Small spindle for a drone's rotor, turning at up to 7,000 rpm. Datum: the arm's top face, z 0, heights along the axis.

Two oil-filled bronze bushes of 1.5 mm bore guide it, from z 0.5 to −2.2 and from −3.8 to −6.5. A nylon gear with a 1.56 mm blind bore, from z 0.5 to 4.0, is pressed on first; gear and spindle then go down through the bushes together. An acetal cap, 1.40 mm bore and 1.8 mm deep, is pressed on from below until its floor stands at z −8.5. It carries the lift, 0.4 N.

The rotor is driven by the gear, so the spindle sees almost no torque. A bump can push 5 N sideways at z 7.5. Indoor air, some damp. Four a drone, 1,200,000 a year.

Bending sets the strength. 5 N acting 7 mm above the upper bush gives 35 N mm, and in a 1.47 mm journal that is 112 MPa, easy for hardened steel. Stainless 420 hardens, for wear in the bushes, and resists damp.

The gear must not slip off under lift, so its end is knurled. A knurl would scrape the bronze if it passed the bushes, so I make that end thicker, 1.6 mm from z 1.2 up, and let only the smooth journal go through. The journal has 0.03 mm of play in the bushes, and the knurl is 0.04 mm tight in the gear.

At over a million a year, turning wastes time and metal. The blank is cold-formed from drawn wire: the journal is extruded and the thick end is knurled. Then it is hardened and the journal ground centreless. Both ends are chamfered for pressing.

CAD program (OpenSCAD, mm):

```openscad
// Rotor shaft.

$fn = 96;

bush_bore = 1.5;
shaft_d = bush_bore - 0.03;
knurl_d = 1.6;
knurl_z = 1.2;
shaft_z = [-8.5, 4.0];

// Half section (r, z) of the shaft.
module shaft_profile(journal = shaft_d) {
    r = journal / 2;
    head = knurl_d / 2;
    polygon([
        [0, shaft_z[0]],
        [shaft_d / 2 - 0.15, shaft_z[0]],
        [r, shaft_z[0] + 0.3],
        [r, knurl_z - 0.2],
        [head, knurl_z],
        [head, shaft_z[1] - 0.3],
        [head - 0.15, shaft_z[1]],
        [0, shaft_z[1]]
    ]);
}

// only the smooth, ground journal passes the bushes; the thicker end is knurled for the gear, and drawn plain
module rotor_shaft() {
    rotate_extrude() shaft_profile();
}

rotor_shaft();
```
